The firewall between a petrol engine and the fuel tank is plywood with large lightening windows. It needs protection from the engine's radiant heat, and the windows must be closed to hot air. The job is a cover for its rear face, at 60 a year.

The firewall is about 420 wide and 337 high, with its flat top edge at z = 735; the cover matches its outline. With y from the aircraft's middle and z from the ground, these pass through both:
- four M6 studs of the engine mounts, at y = ±40, z = 545 and 625
- two M4 at y = ±42, z = 680
- two M4 at y = -5.6, z = 470 and 520
- two cables together, and a fuel hose, in grommets for 12 mm holes and a panel of about 1 mm, at y = -85, z = 558 and y = 45, z = 460.

The cover is bonded to the wood, and the mounts clamp it there. Four small blocks that take the engine cowl's screws are bonded to its rear face, at about y = ±202, z = 530 and 630. Keep it light.

Most of the heat arrives as radiation from cylinders and silencers, so the surface matters more than the thickness. I use 5052 aluminium sheet, 0.8 mm, and leave it bright. Paint would absorb what bare metal reflects.

It has no windows of its own. Where the firewall is cut away, the sheet closes the opening and keeps the engine's hot air from the tank. The firewall behind gives it stiffness, so it needs no ribs or folded edge. Under the cowl's four blocks the wood is solid.

At 0.8 it also suits the grommets, which could not grip the thick plywood. The stud holes are 6.6 and the M4 holes 4.5, the same clearance as in the wood, so the bolts line both up. The laser cuts outline and holes in one go.

At 420 x 337 the sheet weighs about 0.3 kg. Stainless steel would weigh three times as much. The price is that aluminium melts near 600 °C: this is a shield against heat, not a barrier against a lasting petrol fire.

CAD program (CadQuery, mm):

```python
"""Heat shield, drawn flat: x and y are the aircraft's y and z, and +z points forward, to the firewall."""

import math
import cadquery as cq

BOND = 0.15  # epoxy line between a shell and what it is closed round
DRAFT = 1.5  # of half shells, from their seam
CLEAR = {3: 3.4, 4: 4.5, 5: 5.5, 6: 6.6, 8: 9}  # ISO 273 medium
SERVO_MID = -10.1
SERVO_ARM_Z = 16.6
POD_WALL = 1.5
POD_END = -694
THRUST_Z = 585
POD_ROWS = [(-250, 215, 390, 786, 585, 4.2, 4.5), (POD_END, 212, 396, 748, 585, 4.2, 4.5)]
SHIELD_T, GROMMET = 0.8, 12
FRAME_TOP = 735
LOOM_Z = 560
ENGINE_BOLTS = 80
THROTTLE_Y = 28
THROTTLE_Z = 505
IGNITION_Z, IGNITION_PITCH = 680, 84
FIREWALL_LEADS, FIREWALL_FUEL = (-85, LOOM_Z - 2), (45, 460)


def grid(size, centre=(0, 0)):
    return [(centre[0] + a * size[0] / 2, centre[1] + b * size[1] / 2) for a in (-1, 1) for b in (-1, 1)]


def station(x):
    """The row at x, between the last two rows of the pod."""
    a, b = POD_ROWS
    t = (x - a[0]) / (b[0] - a[0])
    return [p + (q - p) * t for p, q in zip(a, b)]


def skin_point(row, t, up):
    """The point at t round one quarter of a section, from the widest line."""
    x, half, z0, z1, mid, above, below = row
    n, high = (above, z1 - mid) if up > 0 else (below, z0 - mid)
    handle = (0.5 ** (1 / n) - 0.5) / 0.375
    wide, tall = (1 - (1 - s) ** 3 - 3 * s * (1 - s) ** 2 * (1 - handle) for s in (1 - t, t))
    return half * wide, mid + (high - up * half * wide * math.tan(math.radians(DRAFT))) * tall


def poles(a, b, c, d):
    """Of the cubic through four points."""
    return [a, (a * -5 + b * 18 - c * 9 + d * 2) / 6, (a * 2 - b * 9 + c * 18 - d * 5) / 6, d]


def quarter(row, inset, right, up):
    """The poles of one quarter of the room inside a section, from the widest line."""
    y, z = skin_point(row, 0, up)
    points = [(y - inset, z)]
    for t in (1 / 3, 2 / 3):
        y, z = skin_point(row, t, up)
        before, after = skin_point(row, t - 1e-6, up), skin_point(row, t + 1e-6, up)
        dy, dz = after[0] - before[0], after[1] - before[1]
        scale = up * inset / math.hypot(dy, dz)
        points.append((y - dz * scale, z + dy * scale))
    points.append((0, skin_point(row, 1, up)[1] - up * inset))
    ys, zs = zip(*points)
    return [(right * y, z) for y, z in zip(poles(*ys), poles(*zs))]


# The outline that the firewall and its shield share, at the firewall's narrower, aft face
row = station(POD_END + SHIELD_T)
profile = cq.Workplane("XY", origin=(0, 0, -SHIELD_T / 2))
for right, up in ((1, 1), (-1, 1), (-1, -1), (1, -1)):
    curve = quarter(row, POD_WALL + BOND, right, up)
    profile = profile.bezier(curve if right == up else curve[::-1])

bracket_y = THROTTLE_Y - SERVO_ARM_Z - 17
bracket_screws = [(bracket_y, THROTTLE_Z + SERVO_MID + x) for x in (-25, 25)]
ignition = [(-IGNITION_PITCH / 2, IGNITION_Z), (IGNITION_PITCH / 2, IGNITION_Z)]

shield = (
    profile.wire()
    .pushPoints(grid((ENGINE_BOLTS, ENGINE_BOLTS), (0, THRUST_Z)))
    .circle(CLEAR[6] / 2)
    .pushPoints(ignition + bracket_screws)
    .circle(CLEAR[4] / 2)
    .pushPoints([FIREWALL_LEADS, FIREWALL_FUEL])
    .circle(GROMMET / 2)
    .extrude(SHIELD_T)
)

# Up to the wing
above = cq.Workplane("XY").box(600, 264, 4 * SHIELD_T, centered=(True, False, True)).translate((0, FRAME_TOP, 0))
result = shield.cut(above)
```
